Design the axle that carries one driven wheel of a rail cart and turns it from a reducer hung on its outboard end. Positions count outboard from the wheel's middle.

- Wheel: hub 150 mm long, 130 mm bore, keyway 32 mm wide; pressed on from inboard.
- Bearings: 120 mm bore, at 102 to 160 mm on both sides, each held by an M120 × 2 locknut 26 mm wide. A loose spacer fills the inboard gap between hub and bearing.
- Seals: a 140 mm lip at 83 to 98 mm and a 110 mm lip at 194 to 206 mm.
- Reducer: hollow shaft of 90 mm bore from 330 to 680 mm, keyway 25 mm wide, drawn on and kept by a disc against its outer end.
- Wheel load 170 kN; torque 6.7 kN m at starting.
- The reducer's torque arm pushes up or down, by direction of travel, with 17 kN at 317 mm; the drive weighs 3.6 kN, centred at 505 mm.
- Runs at 12 rpm, indoors. 24 a year.

Bending under the wheel and torque at the reducer set the diameters. Everything is round and stepped, so the axle is turned between centres from 42CrMo4 bar, 862 mm long.

The largest step is a 140 mm collar outboard of the wheel. The hub is pressed against it, the bearing seats on its other face, and the seal runs on it. From there, apart from two narrow reliefs, the diameters fall toward both ends, so every part slides on from its own side.

Midway between bearings the wheel gives 85 kN × 131 mm = 11.1 kN m, and the overhung drive adds up to 2.3 kN m. At the 130 mm seat, less its keyway, that makes 68 MPa. The seat is 0.09 mm oversize for the press fit, and a key backs it up.

The 90 mm end, less its keyway, sees 50 MPa in torsion at starting. The 110 mm neck takes about 3.3 kN m from arm and weight, 26 MPa.

The axle ends 5 mm inside the hollow shaft. The disc, on an M20 bolt in the axle's end, therefore bears on the reducer.

The 20 mm hole for that bolt would swallow an 8 mm centre like the one in the inboard end. The hole's mouth therefore has a 60° countersink 24 mm wide, which serves as the centre: the lathe's point bears on a rim 2 mm wide all round, outside the thread.

The part in CadQuery (millimetres):

```python
"""Drive axle."""

import math
import cadquery as cq

HUB_L = 150
CENTRE_DEPTH = 7  # centre holes in axles and pins
BEARING_BORE = 120
BEARING_W = 58
BEARING_AT = 102
BEARING_END = BEARING_AT + BEARING_W
JOURNAL_D = BEARING_BORE + 0.02  # m6
SEAT_D, SEAT_TIGHT, COLLAR_D = 130, 0.09, 140  # H7/s6
RELIEF_D = 116.5
AXLE_END = 187
NECK_D = 110
WHEEL_KEY = (32, 18, 11)
GEAR_KEY = (25, 14, 9)
WHEEL_KEY_L = 125
GEAR_KEY_L = 280
GEAR_AT = 330
GEAR_W = 350
GEAR_BORE = 90
GEAR_END = GEAR_AT + GEAR_W


def contour(start, steps, edge=1.0):
    """(radius, z) points of a stepped shaft. steps: (diameter, where it ends); the standing corners are chamfered."""
    points = []
    for k, (d, end) in enumerate(steps):
        r = d / 2
        before, after = (min(edge, (d - steps[j][0]) / 2) if 0 <= j < len(steps) else edge for j in (k - 1, k + 1))
        points += [(r - before, start), (r, start + before)] if before > 0 else [(r, start)]
        points += [(r, end - after), (r - after, end)] if after > 0 else [(r, end)]
        start = end
    return [p for k, p in enumerate(points) if k == 0 or math.dist(p, points[k - 1]) > 1e-6]


def between_centres(outside):
    """A solid shaft with a 60 degree centre hole in each end."""
    start, end, mouth = outside[0][1], outside[-1][1], CENTRE_DEPTH * math.tan(math.radians(30))
    inside = [(mouth, end), (0, end - CENTRE_DEPTH), (0, start + CENTRE_DEPTH), (mouth, start)]
    return cq.Workplane("XZ").polyline(outside + inside).close().revolve(360, (0, 0, 0), (0, 1, 0))


def keyseat(key, length, shaft_d, at):
    """The room that a round-ended key takes in the +y side of a shaft along z."""
    return (
        cq.Workplane("XZ", origin=(0, shaft_d / 2 - key[2], at))
        .slot2D(length, key[0], 90)
        .extrude(-key[1])
    )


AXLE_STEPS = [(BEARING_BORE, -BEARING_END - 1), (RELIEF_D, 4 - BEARING_END), (JOURNAL_D, 2 - HUB_L / 2), (SEAT_D + SEAT_TIGHT, HUB_L / 2),
              (COLLAR_D, BEARING_AT), (JOURNAL_D, BEARING_END - 4), (RELIEF_D, BEARING_END + 1), (BEARING_BORE, AXLE_END)]
DRIVE_AXLE_END, END_TAP_DEPTH, END_CENTRE_D = GEAR_END - 5, 40, 24  # the tapped hole's countersunk mouth is the outboard centre
DRIVE_AXLE_STEPS = AXLE_STEPS + [(NECK_D, GEAR_AT), (GEAR_BORE - 0.03, DRIVE_AXLE_END)]
DRIVE_AXLE_OUTSIDE = contour(-AXLE_END, DRIVE_AXLE_STEPS)


def make_drive_axle():
    return (
        between_centres(DRIVE_AXLE_OUTSIDE)
        .cut(keyseat(WHEEL_KEY, WHEEL_KEY_L, SEAT_D, 0))
        .cut(keyseat(GEAR_KEY, GEAR_KEY_L, GEAR_BORE, GEAR_AT + GEAR_W / 2))
        .faces(">Z")
        .workplane(origin=(0, 0, DRIVE_AXLE_END))
        .cskHole(20, END_CENTRE_D, 60, depth=END_TAP_DEPTH)
    )


result = make_drive_axle()
```
